This part sits still on a hub motor's axle, and a roller clutch grips it from outside. Heights are from the axle's 20 mm shoulder, which it rests against.

- Axle: 15 mm, with a square-ended 5 x 5 x 12 mm key standing 2 mm proud.
- Clutch body: bore 38 mm, from 4.0 to 14.4 mm. It must run on this part with about 0.06 mm of play.
- Six rollers, 7 mm in diameter and 10 mm long, roll on the same surface.
- Cover plates at both ends of the body, each with a 30 mm opening. They must keep this part from sliding out.

The clutch passes 61 Nm, one way only, and each roller then presses with 7,700 N. When free, the body turns round this part at up to 245 rpm, in grease. We need 50,000 a year.

The rollers set the material. 7,700 N on 9.4 mm of straight roller gives about 3,180 MPa, so I use 16MnCr5, turned, case-hardened, and ground on track and bore.

The track is 37.94 mm across, for the 0.06 mm of play, and 10 mm high, which leaves 0.2 mm to each plate. Being wider than the 30 mm openings, it is trapped between them. A 28 mm hub passes through the rear opening with 1 mm all round and reaches the shoulder. A 0.5 mm fillet rounds the step.

The bore is 11.6 mm long. Beyond 12 mm it would find no key, so the front is sunk by 2.6 mm at 27.5 mm diameter; 5.2 mm of wall stays under the track. The keyway runs right through for the broach and is 2.3 mm deep, 0.3 mm clear of the key's top. The key's flank bears about 350 MPa, which is high, but its length is given.

CAD program (CadQuery, mm):

```python
"""Inner race."""

import cadquery as cq

BREAK = 0.3  # chamfer or radius of small edges
ROOT_FILLET = 0.5  # inside corners between hub and track and in the keyway
RACE_T = 10.4
PLATE_T = 1.5
AXLE_D, AXLE_CHAMFER = 15, 0.7  # H8, for the motor's 15 mm axle
KEY_W = 5
KEY_DEPTH = 2.3
RECESS_D, RECESS_DEPTH, RECESS_FILLET, RECESS_CHAMFER = 27.5, 2.6, 1.2, 0.6
HUB_D, HUB_PROUD = 28, 2.5  # behind the back plate
LAND_D = 38  # the outer race's bore
TRACK_D = LAND_D - 0.06  # runs in the lands
END_FLOAT = 0.2  # of track and rollers to each plate
RACE_Z = HUB_PROUD + PLATE_T
TRACK_Z = RACE_Z + END_FLOAT
TRACK_TOP = RACE_Z + RACE_T - END_FLOAT


def rims(body, d):
    """The round edges of diameter d, from the lowest up."""
    circles = body.edges("%CIRCLE")
    return circles.filter(lambda edge: abs(2 * edge.radius() - d) < 0.001).sort(lambda edge: edge.Center().z)


race = (
    cq.Workplane("XY")
    .circle(HUB_D / 2)
    .extrude(TRACK_Z)
    .faces(">Z")
    .workplane()
    .circle(TRACK_D / 2)
    .extrude(TRACK_TOP - TRACK_Z)
    .faces(">Z")
    .workplane()
    .cboreHole(AXLE_D, RECESS_D, RECESS_DEPTH)
)
race = rims(race, HUB_D)[-1].fillet(ROOT_FILLET)
race = rims(race, RECESS_D)[0].fillet(RECESS_FILLET)
race = rims(race, RECESS_D)[-1].chamfer(RECESS_CHAMFER)
race = rims(race, AXLE_D).chamfer(AXLE_CHAMFER)
race = rims(race, TRACK_D).add(rims(race, HUB_D)[0]).chamfer(BREAK)

key_reach = AXLE_D / 2 + KEY_DEPTH
keyway = (
    cq.Workplane("XY")
    .center(key_reach / 2, 0)
    .rect(key_reach, KEY_W)
    .extrude(TRACK_TOP)
    .edges("|Z")
    .fillet(ROOT_FILLET)
)

result = race.cut(keyway)
```
